The body of a two-finger gripper holds its motor, guides its jaws and carries the load back to a round head. z = 0 is the head's face; the jaws run along x.

- Head: four M4 screws at (±21, ±11).
- Gear motor, put in from the head's side: 26 mm across, front face at z = 62, pilot 16.37 mm across and 2 mm long, two M2.5 threads at y = ±11.
- Pinion on its shaft: 16 mm across, z = 70.5 to 77.5.
- Two steel racks, one on each side of the pinion, backs at y = ±13.95. They lie between two 1 mm bronze frames, the whole stack from z = 69 to 79. At full opening their ends reach x = ±29 and must stop there.
- Guide plate on z = 79: four M2.5 screws at (±22, ±16.5).

A plastic shell leaves 63 x 41 mm. Each rack pushes with 111 N. The part gripped pulls with up to 78 N at z = 136. The racks run in grease. 1,500 a year.

The pull at the fingers bends the body with 78 N × 0.136 m = 10.6 N m at the head. A solid block of 62 x 40 x 79 mm carries that easily and fits the shell. It is milled from 6061-T6, because the jaws' room, the motor's seat and the threads must agree closely.

The jaws' room is 58 x 28 mm and 10 mm deep. Its long walls guide the racks' backs with 0.05 mm of play, and its 2 mm end walls are the stops. Steel slides on those walls, so the body is hard anodised before its outside is painted.

The motor has a 27 mm bore. Beyond it a 16.4 mm bore centres the pilot and clears the pinion. Both motor screws sit in one 5.3 mm slot across that bore, on 4 mm of metal. Their heads end 0.5 mm below the room's floor, clear of the bronze frame. One slot also avoids thin skins between screw pockets and pinion.

The part in CadQuery (millimetres):

```python
"""Gripper body. The head's face, z = 0 in the brief, lies at z = 34 here."""

import math
import cadquery as cq


def corners(x, y):
    return [(x, y), (-x, y), (-x, -y), (x, -y)]


PITCH = {2.5: 0.45, 3: 0.5, 4: 0.7, 5: 0.8, 6: 1, 8: 0.5, 10: 1.5}  # coarse threads, but M8 is a fine one
CLEAR = {2.5: 2.9, 3: 3.4, 4: 4.5, 5: 5.5, 6: 6.6, 8: 9, 10: 11}
COUNTERBORE = {2.5: 5.3, 6: 11}
DECK_END = 34
BODY_SCREWS = corners(21, 11)
BODY = (62, 40, 6)
BODY_END = 113
JAW_ROOM = (58, 28)
JAW_FLOOR = 103
GUIDE_SCREWS = corners(22, 16.5)
MOTOR_D = 26
MOTOR_FACE = 96
MOTOR_SCREW_CIRCLE = 22
MOTOR_GRIP = 4
MOTOR_SCREW_SEAT = MOTOR_FACE + MOTOR_GRIP
MOTOR_ROOM, PINION_ROOM, JAW_CORNER = MOTOR_D + 1, 16.4, 2.5


def rounded_box(length, width, radius, bottom, top):
    return (
        cq.Workplane("XY", origin=(0, 0, bottom))
        .rect(length, width)
        .extrude(top - bottom)
        .edges("|Z")
        .fillet(radius)
    )


def tapped_holes(face, spots, m, depth):
    """Threads with their pilot drill's end below; the face's z points out of the metal."""
    r = (m - PITCH[m]) / 2
    drilled = depth + 2 * PITCH[m]
    tool = (
        cq.Workplane("XZ")
        .polyline([
            (0, 0),
            (m / 2, 0),
            (m / 2, -depth),
            (r, -depth),
            (r, -drilled),
            (0, -drilled - r * math.tan(math.radians(20))),
        ])
        .close()
        .revolve(360, (0, 0, 0), (0, 1, 0))
        .val()
    )
    return face.pushPoints(spots).eachpoint(lambda loc: tool.moved(loc), True)


body = rounded_box(*BODY, DECK_END, BODY_END)
jaw_room = rounded_box(*JAW_ROOM, JAW_CORNER, JAW_FLOOR, BODY_END)

motor_room = (
    cq.Workplane("XY", origin=(0, 0, DECK_END))
    .circle(MOTOR_ROOM / 2)
    .extrude(MOTOR_FACE - DECK_END)
)
pinion_room = (
    cq.Workplane("XY", origin=(0, 0, MOTOR_FACE))
    .circle(PINION_ROOM / 2)
    .extrude(BODY_END - MOTOR_FACE)
)

# Both heads lie in one slot across the pinion's room, so that no thin skin stands between them and it
motor_screw_slot = (
    cq.Workplane("XY", origin=(0, 0, MOTOR_SCREW_SEAT))
    .slot2D(MOTOR_SCREW_CIRCLE + COUNTERBORE[2.5], COUNTERBORE[2.5], 90)
    .extrude(BODY_END - MOTOR_SCREW_SEAT)
)
motor_screw_holes = (
    cq.Workplane("XY", origin=(0, 0, MOTOR_SCREW_SEAT))
    .pushPoints([(0, MOTOR_SCREW_CIRCLE / 2), (0, -MOTOR_SCREW_CIRCLE / 2)])
    .circle(CLEAR[2.5] / 2)
    .extrude(-(MOTOR_GRIP + 0.5))
)

deck_face = cq.Workplane(cq.Plane(origin=(0, 0, DECK_END), xDir=(1, 0, 0), normal=(0, 0, -1)))
guide_face = cq.Workplane("XY", origin=(0, 0, BODY_END))

result = (
    body
    .cut(jaw_room)
    .cut(motor_room)
    .cut(pinion_room)
    .cut(motor_screw_slot)
    .cut(tapped_holes(deck_face, BODY_SCREWS, 4, 8))
    .cut(tapped_holes(guide_face, GUIDE_SCREWS, 2.5, 6))
    .cut(motor_screw_holes)
)
```
